An encoder's body rides on a motor shaft's tail and must not turn with it. The tail runs out by up to 0.03 mm, and the encoder's small bearings shouldn't feel more than about 5 N from that. Design the link between body and motor; 40,000 are needed a year. Positions are in mm from the shaft's axis.

- Motor side: two bosses 5.4 across at x = ±21, with M2.5 threads.
- Encoder side: two feet 5 across at y = ±13, with M2 threads, facing the bosses' plane.
- Free space: 1 mm below the link and 1 mm above it. The screws' heads have more: below, a recess 34 across leaves 5 mm for the M2 heads; above, the M2.5 heads stand beside the encoder's body, which is 35 across.
- The encoder's hub, 13 across, turns in the middle.
- The cap leaves a round room 51 across.
- The link must give about equally along x and y, be stiff against turning, and have no play.
- Up to 105 °C, continuous rotation.

Play would show up as angle error, so the link bends instead of sliding. It is one stamping of 0.3 mm 301 spring steel, which needs no joints and doesn't rust.

A floating frame hangs between two pairs of slender arms at right angles. The pair at x = ±21 bends along x, the pair at y = ±13 along y. Each arm is 0.6 mm wide and 21 mm long, with a screw eye in its middle.

Along x four half-arms of 7.8 mm work together: 4 × 12 × 190,000 × 0.0054 / 7.8³ = 104 N/mm. A run-out of 0.03 mm then costs about 3 N. Turning the encoder would have to stretch the arms lengthwise, where they are far stiffer.

Between each eye and the frame 1.3 mm is left free, and the corners at the eyes are rounded R 0.4 against cracks. The window in the middle, 21 by 25.4 mm, clears the hub. The frame is 49 mm across at its widest, at least 1 mm inside the cap.

The part in CadQuery (millimetres):

```python
"""Spring plate. A floating frame on two pairs of slender arms at right angles: those to the motor's bosses give along x, those to the encoder along y.

It gives by 110 N/mm either way across the shaft and by under 15 along it, and holds the encoder against turning with 460 N m/rad."""

import cadquery as cq

CLEARANCE = {2: 2.4, 2.5: 2.9, 3: 3.4, 4: 4.5, 5: 5.5}
ENCODER_SCREWS = 26
TETHER_T, TETHER_D, TETHER_SPAN, TETHER_SCREW, TETHER_EYES = 0.3, 49, 42, 2.5, (5.4, 4.6)
TETHER_ARM, TETHER_ARM_SPAN, TETHER_ROOM = 0.6, 21, 1  # room: beside each eye, where half an arm's width adds to it, and under the plate

outer, inner = TETHER_EYES
outer_slot, inner_slot = outer / 2 + TETHER_ROOM, inner / 2 + TETHER_ROOM

plate = (
    cq.Workplane("XY")
    .circle(TETHER_D / 2)
    .extrude(TETHER_T)
    .intersect(cq.Workplane("XY").rect(TETHER_SPAN + TETHER_ARM, TETHER_D).extrude(TETHER_T))
)
windows = (
    cq.Workplane("XY")
    .rect(TETHER_ARM_SPAN, ENCODER_SCREWS - TETHER_ARM)
    .rarray(TETHER_SPAN - TETHER_ARM - outer_slot, 1, 2, 1)
    .rect(outer_slot, TETHER_ARM_SPAN)
    .rarray(1, ENCODER_SCREWS + TETHER_ARM + inner_slot, 1, 2)
    .rect(TETHER_ARM_SPAN, inner_slot)
    .extrude(TETHER_T)
    .edges("|Z")
    .fillet(0.8)
)
eyes = (
    cq.Workplane("XY")
    .rarray(TETHER_SPAN, 1, 2, 1)
    .circle(outer / 2)
    .rarray(1, ENCODER_SCREWS, 1, 2)
    .circle(inner / 2)
    .extrude(TETHER_T)
)

result = (
    plate.cut(windows)
    .union(eyes)
    .edges("|Z")
    .filter(lambda e: inner / 4 < min(abs(e.Center().x), abs(e.Center().y)) < outer / 2)
    .fillet(0.4)
    .faces(">Z")
    .workplane(origin=(0, 0, 0))
    .rarray(TETHER_SPAN, 1, 2, 1)
    .hole(CLEARANCE[TETHER_SCREW])
    .faces(">Z")
    .workplane(origin=(0, 0, 0))
    .rarray(1, ENCODER_SCREWS, 1, 2)
    .hole(CLEARANCE[2])
)
```
